Between the handles of a nail nipper sits a telescoping spring barrel; this is its outer half. Its end rocks up to 19° in a handle's 3.7 mm socket with a 118° cone, which seats a 3 mm ball. Measure from that ball's centre along the barrel. The other half's ball centre is 24 mm away when latched and 34.7 mm when open. That half is a hardened 7.96 mm plunger, reaching to 4.65 mm from the datum when latched. A 6.5 mm coil needs 17 mm between its seats, the far one at 20.5 mm, and pushes 25 N. After 0.55 mm more travel the plunger must land on this part, with up to 740 N. The handle's window has a 10.2 mm radius, centred 10.5 mm from the datum. The barrel is wet, oiled and steamed; 5,000 are needed yearly.

The part is round throughout, so I turn and bore it from bar. 303 stainless cuts cleanly and, left soft, makes an unlike pair with the hardened plunger.

The bore is 8 mm, 0.04 mm over the plunger, and its floor at 4.1 mm is the closing stop. A 6.7 mm pocket goes on to 3.5 mm and seats the coil. The mouth is at 18.5 mm, so when open the plunger still reaches 18.5 + 19.35 − 34.7 = 3.1 mm into it.

Outside, the steps grow from the 3 mm ball end through 5.2, 8 and 9.2 to 10.2 mm, which keeps the narrow end clear of the window as it rocks. The wall is 0.6 mm at the 9.2 mm step and 1.1 mm toward the mouth. The 3 mm neck sees 740/7.07 = 105 MPa. The weak place is the floor, 0.7 mm thick round the 5.2 mm step, which a proof squeeze must test.

The model, in CadQuery:

```python
"""Barrel sleeve."""

import cadquery as cq

BALL_D = 3
BORE_D = 8
BORE_FLOOR = 4.1
POCKET_D, POCKET_FLOOR = 6.7, 3.5
SLEEVE_STEPS = [(BALL_D, 1.7), (5.2, 2.8), (BORE_D, 3.4), (9.2, 9.4), (10.2, 18.5)]
BREAK = 0.3


def stepped_cup(steps, *bores):
    cup = cq.Workplane("XY").sphere(BALL_D / 2, angle1=-90, angle2=0)
    start = 0
    for d, end in steps:
        step = cq.Workplane("XY", origin=(0, 0, start)).circle(d / 2).extrude(end - start)
        if start:
            step = step.faces("<Z").edges().chamfer(BREAK)
        cup = cup.union(step)
        start = end
    for d, floor in bores:
        cup = cup.faces(">Z").workplane(origin=(0, 0, start)).hole(d, start - floor)
    return cup.faces(">Z").edges().chamfer(BREAK)


result = stepped_cup(SLEEVE_STEPS, (POCKET_D, POCKET_FLOOR), (BORE_D, BORE_FLOOR))
```
